A tracked carrier holds the front of each exchangeable module by two cross pins of 20 mm diameter, which come in horizontally from the front, and this part must stop its pin from moving rearward or up. From the pin's axis, the ledge that it can stand on is 31 mm below, the module's underside is 35 mm above, and the module's foot begins 118 mm behind; sideways it has 20 mm from the hull's flat 4 mm steel wall, which may be drilled and reached from inside but must stay watertight. On that wall a strip 3 mm thick begins 40 mm behind the pin's axis, from 9 to 23 mm above it. One hook may have to take 2.3 kN rearward, the whole pull of a 625 kg module on a 22 degree ramp, or the same upward, outdoors and in water spray; 120 are needed a year.

A flat hook does this job, so it is laser-cut from 15 mm S355 plate, tapped and painted. The same piece serves both sides of the hull.

The mouth opens to the front and is 24 mm high, which leaves the 20 mm pin 2 mm all round for a module that is set down by eye. The lower lip reaches 4 mm further forward than the upper one, and both flare to lead the pin in.

Upward load tries to open the hook. It is weakest above and behind the pin, where it is 17 mm deep: 2.3 kN on a lever of 10 mm give about 50 MPa at the mouth's edge, with its tight curve counted in, far below yield.

The hook is 56 mm high and stays 10 mm under the module. Its back slopes down past the strip on the hull's wall and clears the strip's lower front corner by only 0.9 mm, so that corner must be kept free of weld. Its tail ends 89 mm behind the pin, which leaves the foot 29 mm to slide in with the pin.

Two M8 threads go through the plate. Bolts come from inside the hull, with seals under their heads, so nothing sticks out on the module's side.

CAD program (CadQuery, mm):

```python
"""Module hook. x runs rearward and y up from its lower front corner, which stands on the ledge; the pin's axis is at (19, 31)."""

import cadquery as cq

HOOK_T = 15
HOOK_SCREWS = [(46, 24), (74, 11)]

hook = (
    cq.Workplane("XY")
    .polyline([(19, 19), (0, 15), (0, 0), (108, 0), (108, 9), (101, 17), (68, 23), (52, 50), (43, 56), (4, 56), (4, 46), (19, 43)])
    .threePointArc((19 + 12, 31), (19, 19))  # takes the module's front pin
    .close()
    .extrude(HOOK_T)
    .faces(">Z")
    .workplane(origin=(0, 0, 0))
    .pushPoints(HOOK_SCREWS)
    .hole(8)  # M8
)

result = hook
```
